Needed: the moving half of an outdoor conductor clamp, 20,000 a year. It draws a bare copper strand against two fixed jaws.

Measure from the floor of the clamp's guide bore. The bore is 17 mm in diameter and 21.5 mm deep. Through the floor goes an 8.5 mm hole in a 4 mm wall; behind it come a washer of 1.6 mm, a spring washer of 2 mm when flat, and an M8 nut 6.8 mm high. The jaws' vees bottom out about 17 mm in front of the floor, and 45° ramps lead from them into the bore. Between the jaws the bore is open at both sides from 13 mm in front of the floor; a level strand lies there and is drawn against the rim, not into the vees.

Strand runs from 10 to 70 mm², the largest about 10.5 mm thick. It is threaded in crosswise, upright or level, with the part 13.5 mm out and the nut still on. The nut is tightened to 10 Nm, about 6.25 kN. The part stays under that tension for decades in rain.

Lasting tension outdoors decides the material. Cold-worked brass can season-crack, so this is tinned phosphor bronze. Cold heading forms shank and head from wire; the thread is rolled, and the eye drilled in a jig.

The head is 16.7 mm, a sliding fit in the 17 mm bore, and round so that it turns for a level strand. An 11.5 mm hole passes the largest strand and leaves 43 mm² beside it. At 6.25 kN that is 144 MPa, against 171 MPa in the M8 thread, so the eye is not the weak point.

Both mouths of the hole are countersunk to 15 mm at 45°. With upright strand they face the jaws' ramps, so thin strand is bent between slopes and not cut. The shank is 28 mm long: with the eye 13.5 mm out, wall, flat washers and nut take 14.4 mm of the remaining 14.5 mm. Slack, the spring washer stands about 2 mm taller, and the nut still holds on about 4 mm of thread.

The part in OpenSCAD (millimetres):

```openscad
// Eyebolt.

$fn = 96;

LEAD_D = 11.5;
EYE_BORE = 17;
EYEBOLT_D = 8;
EYEBOLT_L = 28;
EYE_D = EYE_BORE - 0.3;
EYE_L = 21;
EYE_NOSE_R = 5;
EYE_CHAMFER = 1;
CABLE_HOLE = LEAD_D;
CABLE_HOLE_AT = 9.5;
EYE_MOUTH_D = 15;
RAMP_ANGLE = 45;

eps = 0.01;
r = EYEBOLT_D / 2;
neck_r = 0.2;

// Points of an arc about (x, y), from angle a to angle b.
function arc(x, y, radius, a, b, steps = 24) =
    [for (i = [0:steps]) let (t = a + (b - a) * i / steps)
        [x + radius * cos(t), y + radius * sin(t)]];

module body() {
    rotate_extrude()
        polygon(concat(
            [[0, -EYEBOLT_L], [r - 1, -EYEBOLT_L], [r, 1 - EYEBOLT_L]],
            arc(r + neck_r, -neck_r, neck_r, 180, 90),
            [[EYE_D / 2 - EYE_CHAMFER, 0], [EYE_D / 2, EYE_CHAMFER]],
            arc(EYE_D / 2 - EYE_NOSE_R, EYE_L - EYE_NOSE_R, EYE_NOSE_R, 0, 90),
            [[0, EYE_L]]
        ));
}

module cable_hole() {
    ramp = EYE_MOUTH_D / 2 / tan(RAMP_ANGLE);

    rotate([0, 90, 0])
        cylinder(d = CABLE_HOLE, h = EYE_D + 2 * eps, center = true);
    for (side = [1, -1])
        rotate([0, side * 90, 0])
            translate([0, 0, EYE_D / 2 - ramp])
                cylinder(r1 = 0, r2 = EYE_MOUTH_D / 2 + eps * tan(RAMP_ANGLE), h = ramp + eps);
}

difference() {
    body();
    translate([0, 0, CABLE_HOLE_AT])
        cable_hole();
}
```
